The steering gearmotor's shaft points down and turns a flat steel arm 6 mm thick. Design the hub that is welded into the arm and carries the torque: 80 N m rated, 140 N m peak, both ways, with shocks from the wheels.

Take the arm's top face as zero.
- Shaft: 20 mm, with a 6 x 6 x 32 mm round-ended key to DIN 6885 lying between -1 and 31 mm. Its 25 mm shoulder is at 37 mm, and its end at -5 mm.
- Below, a 30 mm washer on an M8 bolt pulls the hub up against the shoulder.
- Arm: a 32.2 mm hole.
- Above, a fixed bracket begins at 41 mm. Around the shaft, a radius of 40 mm is free.

Mud and water reach it. One a robot, so 20 a year.

The key decides the material. Its straight part is 26 mm long and stands 2.5 mm into the hub, so at peak torque the pressure is 140 N m / 11.25 mm / (26 x 2.5 mm²) = 191 MPa. S235 bar of this thickness yields at 225 MPa, which is enough but not generous. S355 bar yields at 345 MPa and welds to the arm as readily, so it is the better choice: the margin at peak torque rises from 1.2 to 1.8. A steel with more carbon, such as C45, is prone to cracking when welded to the arm.

The hub runs from the shaft's shoulder to the arm's underside, 43 mm in all. The shaft ends 1 mm short of that, so the washer clamps the hub and not the shaft. A 32 mm spigot centres it in the arm, and the 38 mm body above gives a shoulder to weld round. Over the keyway the body keeps 6.2 mm of wall.

It is turned and drilled from bar. The 20 mm bore is reamed and the keyway broached after welding, because the heat would distort both.

The model, in FreeCAD:

```python
"""Pitman hub."""

import FreeCAD as App
import Part
from FreeCAD import Vector

LEAD_IN = 0.5
KNUCKLE_T = 6
PITMAN_HUB_D = 38
PITMAN_HUB_LENGTH = 37
PITMAN_SPIGOT = 32
COLUMN_D = 20
COLUMN_KEY = 6
COLUMN_KEYWAY = COLUMN_D / 2 + 2.8


def section(*corners):
    """The half section of a round piece, from (diameter, z)."""
    points = [Vector(d / 2, 0, z) for d, z in corners]
    return Part.Face(Part.makePolygon(points + points[:1]))


top = PITMAN_HUB_LENGTH
profile = section((COLUMN_D, -KNUCKLE_T), (PITMAN_SPIGOT - 1, -KNUCKLE_T), (PITMAN_SPIGOT, LEAD_IN - KNUCKLE_T), (PITMAN_SPIGOT, 0), (PITMAN_HUB_D, 0),
                  (PITMAN_HUB_D, top - 1), (PITMAN_HUB_D - 2, top), (COLUMN_D + 1, top), (COLUMN_D, top - LEAD_IN))
hub = profile.revolve(Vector(0, 0, 0), Vector(0, 0, 1), 360)
keyway = Part.makeBox(COLUMN_KEYWAY, COLUMN_KEY, 2 * top, Vector(0, -COLUMN_KEY / 2, -top))

result = hub.cut(keyway)
Part.show(result)
```
